Please design the moving contact arm of a 5 A breaker pole. Datum is the axis of the 4 mm sleeve it pivots on, X forward, Y up, contacts closed. The side faces that guide it are 1.4 mm apart.

The fixed tip's face is at X −23, Y −2. A coil spring, 2.6 mm inside, pushes down at X −7.5 from a seat at Y 1.6 with 12 to 13 N, and must not slip off. For opening, a rib lifts the arm from below at X −7 to −5, Y −1.6. A flexible lead is welded to its side at X −16. Metal at another potential comes within 9 mm of the datum axis; stay 5 mm clear of it. The tip should get at least 3 N. The arc is drawn at the far end. One per pole, a million a year.

Copper carries the current and silver keeps the contact resistance low, so this is a flat copper blank, 1.2 mm thick, silver-plated all over. It has 0.1 mm play on each side between its guides and needs no bending.

The arm is 3.2 mm high, a section of 3.8 mm². The toe is rounded to 2 mm radius and hangs below the arm, so that only the toe meets the fixed tip as the arm tilts. Force there is 12.5 × 7.5 / 23 = 4 N. At the spring, bending is 4 × 15.5 = 62 N mm, over 2.05 mm³ about 30 MPa.

A nib 1.8 mm wide and 1.5 mm high stands inside the spring and keeps it in place. The hub is 7 mm across, which leaves 9 − 3.5 = 5.5 mm to the other metal. Its bore is 4.1 mm. Past the toe the arm runs out to a blunt, rounded point.

The model, in CadQuery:

```python
"""Moving contact, drawn level, as it would lie on the rib with contacts closed if the fixed tip were not there; in fact the tip holds the toe up and the arm is tilted."""

import cadquery as cq

sleeve_d = 4
pin_play = 0.1
arm_t, arm_h, toe_at, toe_r = 1.2, 3.2, (-23, -2), 2  # drawn level, the toe reaches 2 past the fixed tip's face, of which play in the pivots takes 0.9
contact_spring_x = -7.5

edge, (x, y) = arm_h / 2, toe_at

arm = (
    cq.Workplane("XY")
    .polyline([(0, edge), (x + 2, edge), (x - 2.8, edge - 1), (x - 1.8, y), (x, -edge), (0, -edge)])
    .close()
    .extrude(arm_t)
    .edges("|Z")
    .edges("<X")
    .fillet(0.6)
)
toe = cq.Workplane("XY").center(*toe_at).circle(toe_r).extrude(arm_t)
spring_tab = (
    cq.Workplane("XY", origin=(contact_spring_x, 0, 0))
    .box(1.8, edge + 1.5, arm_t, centered=(True, False, False))
    .edges("|Z")
    .edges(">Y")
    .fillet(0.6)
)
bore = cq.Workplane("XY").circle((sleeve_d + pin_play) / 2).extrude(arm_t)

result = (
    cq.Workplane("XY")
    .circle(3.5)  # 5.5 from the metal at another potential
    .extrude(arm_t)
    .union(arm)
    .union(toe)
    .union(spring_tab)
    .cut(bore)
)
```
